A pump's rating plate has to be readable from above and to one side, but the casing there is curved and ribbed. Design something to carry the plate.

Datum: the shaft's axis, and the rear face of the bracket flange at x = 0, with x toward the casing. z points outward through the plate's position and y lies across it.

- The plate is 63.5 mm along x and 72 mm wide, 0.76 mm thick, and is bonded on. Its middle is at x = 35.5, y = 23, and its underside at z = 125.
- The flange is 15 mm thick, with a rim radius of 116 mm. Casting beyond it reaches radius 112; from y = 31 a rib rises higher, to z = 114 at y = 45 and z = 125 at y = 59.
- A 3/8 in casing screw passes through the flange at y = 31.7, z = 89.5, and may be used. It is tightened to 20 N m.
- A raised land on the flange's rear face ends at radius 85.5.
- Damp plant room; 3,000 a year.

An existing screw is within reach, so one bent strip does the job and the casting needs no extra holes. It is laser cut from 2.66 mm DC01 sheet, bent once and painted.

The leg lies flat on the flange's rear face under the screw's head, with a 10.3 mm hole. Its lower edge is an arc of radius 86.5, 1 mm clear of the land, so the leg seats flat and the edge keeps it from swinging far round the screw.

The shelf runs 60 mm forward with its top at z = 125. Its underside is then at 122.3, 6 mm above the flange's rim. At 48 mm wide it is narrower than the plate, which hides its edges on both sides and in front. The inside bend radius equals the sheet's thickness, and the free corners are rounded to 4 mm.

CAD program (CadQuery, mm):

```python
"""Plate holder. Hangs under one casing screw; z points away from the shaft and x = 0 lies on the bracket's back."""

from math import cos, radians, sin
import cadquery as cq

CASE_SCREWS = 8
CASE_PCD = 190
CASE_ANGLES = [(k + 0.5) * 360 / CASE_SCREWS for k in range(CASE_SCREWS)]
SCREW_HOLE = 10.3
SCREW_LAND_D = 171
PLATE_ANGLE = 42
PLATE_R = 125
HOLDER_T, HOLDER_W, HOLDER_L, HOLDER_CORNER = 2.66, 48, 60, 4
HOLDER_HOLE = (CASE_PCD / 2 * sin(radians(PLATE_ANGLE - CASE_ANGLES[0])), CASE_PCD / 2 * cos(radians(PLATE_ANGLE - CASE_ANGLES[0])))
HOLDER_FOOT = SCREW_LAND_D / 2 + 1    # the radius of its lower edge, clear of the bracket's land


t = HOLDER_T
holder = (
    cq.Workplane("XZ")
    .lineTo(0, PLATE_R - 2 * t)
    .tangentArcPoint((t, t), relative=True)
    .lineTo(HOLDER_L, PLATE_R - t)
    .lineTo(HOLDER_L, PLATE_R)
    .lineTo(t, PLATE_R)
    .tangentArcPoint((-2 * t, -2 * t), relative=True)
    .lineTo(-t, 0)
    .close()
    .extrude(-HOLDER_W)
)
holder = holder.cut(cq.Workplane("YZ").circle(HOLDER_FOOT).extrude(2 * t, both=True))
holder = holder.edges("|X").edges("<X").add(holder.edges("|Z and >X")).fillet(HOLDER_CORNER)
holder = holder.cut(
    cq.Workplane("YZ").center(*HOLDER_HOLE).circle(SCREW_HOLE / 2).extrude(2 * t, both=True)
)

result = holder
```
